Wanted: the wheel of a servo's third reduction, 200,000 a year. A hardened 11-tooth pinion drives it at 9.0 mm centres: module 0.3, 20 degrees, shift +0.4. At stall the wheel passes on 0.52 N m.

It sits on a hardened steel stub, 6.23 across over its cut-down teeth and 1.9 long. It rests on the shoulder there (z 0) and must not slip. The stub's end is the thrust face, so the wheel has to stay below z 1.9. The driving teeth run from z −0.45 to 1.85. A 7 mm collar turns 11.4 from the wheel's axis.

The gears run in grease. Our shop can grind holes of 3 mm and larger.

At 9.0 centres the mate leaves 2 × 9.0 / 0.3 − 11 = 49 teeth, shifted −0.4. The tip circle is 15.06, which passes the collar with 0.37 to spare.

The teeth carry 0.52 / 0.00735 = 71 N. On a face of 1.7 that is roughly 400 MPa at the root, too much for brass. So the wheel is 16MnCr5, turned, hobbed and case-hardened like its mate.

A hard hole cannot let the stub's teeth bite into it, so the grip has to come from a true interference fit. The hole is ground to 6.2 after hardening, 0.03 under the stub and concentric with the teeth. That should hold about 2 N m, to be tested, against 0.52. A small chamfer at one end leads the stub in. The 1.7 thickness leaves the stub 0.2 proud to take the thrust.

CAD program (CadQuery, mm):

```python
"""Third wheel, drawn upside down: the chamfered end, z 1.7 here, goes over the stub first and rests on its shoulder, the brief's z 0.
Case-hardened like the pinion that drives it. Its fit should hold about 2 N m, to be tested, four times what it carries at stall."""

import math
import cadquery as cq

MESH_3 = (0.3, 11, 49, 0.4)  # gear 2 to gear 3
PRESSURE_ANGLE, BACKLASH = 20, 0.02  # backlash: taken off each tooth


def wheel_of(mesh):
    return mesh[0], mesh[2], -mesh[3]


def tip_d(module, teeth, shift):
    return module * (teeth + 2 + 2 * shift)


def root_d(module, teeth, shift):
    return module * (teeth - 2.5 + 2 * shift)


WHEEL_3_T = 1.7
SPIGOT_3_D = 6.2
KEY_CHAMFER = 0.1


def teeth_outline(module, teeth, shift):
    """Involute spur teeth, one of them centred on +x."""
    pressure = math.radians(PRESSURE_ANGLE)
    pitch_r, root_r = module * teeth / 2, root_d(module, teeth, shift) / 2
    base_r, tip_r = pitch_r * math.cos(pressure), tip_d(module, teeth, shift) / 2
    thickness = module * (math.pi / 2 + 2 * shift * math.tan(pressure)) - BACKLASH

    def half_angle(r):
        roll = math.acos(min(base_r / r, 1))
        return thickness / (2 * pitch_r) + math.tan(pressure) - pressure - math.tan(roll) + roll

    def point(r, turn):
        return r * math.cos(turn), r * math.sin(turn)

    foot_r, step = max(base_r, root_r), 2 * math.pi / teeth
    mid_r = (foot_r + tip_r) / 2
    foot, mid, tip = half_angle(foot_r), half_angle(mid_r), half_angle(tip_r)

    outline = cq.Workplane("XY").moveTo(*point(root_r, -foot))
    for k in range(teeth):
        turn = k * step
        if foot_r > root_r:
            outline = outline.lineTo(*point(foot_r, turn - foot))
        outline = (
            outline
            .threePointArc(point(mid_r, turn - mid), point(tip_r, turn - tip))
            .threePointArc(point(tip_r, turn), point(tip_r, turn + tip))
            .threePointArc(point(mid_r, turn + mid), point(foot_r, turn + foot))
        )
        if foot_r > root_r:
            outline = outline.lineTo(*point(root_r, turn + foot))
        outline = outline.threePointArc(
            point(root_r, turn + step / 2), point(root_r, turn + step - foot)
        )
    return outline.close()


wheel = wheel_of(MESH_3)
thickness = WHEEL_3_T
spigot_d = SPIGOT_3_D

result = (
    teeth_outline(*wheel)
    .extrude(thickness)
    .faces(">Z")
    .workplane(origin=(0, 0, thickness))
    .cskHole(spigot_d, spigot_d + 2 * KEY_CHAMFER, 90)
)
```
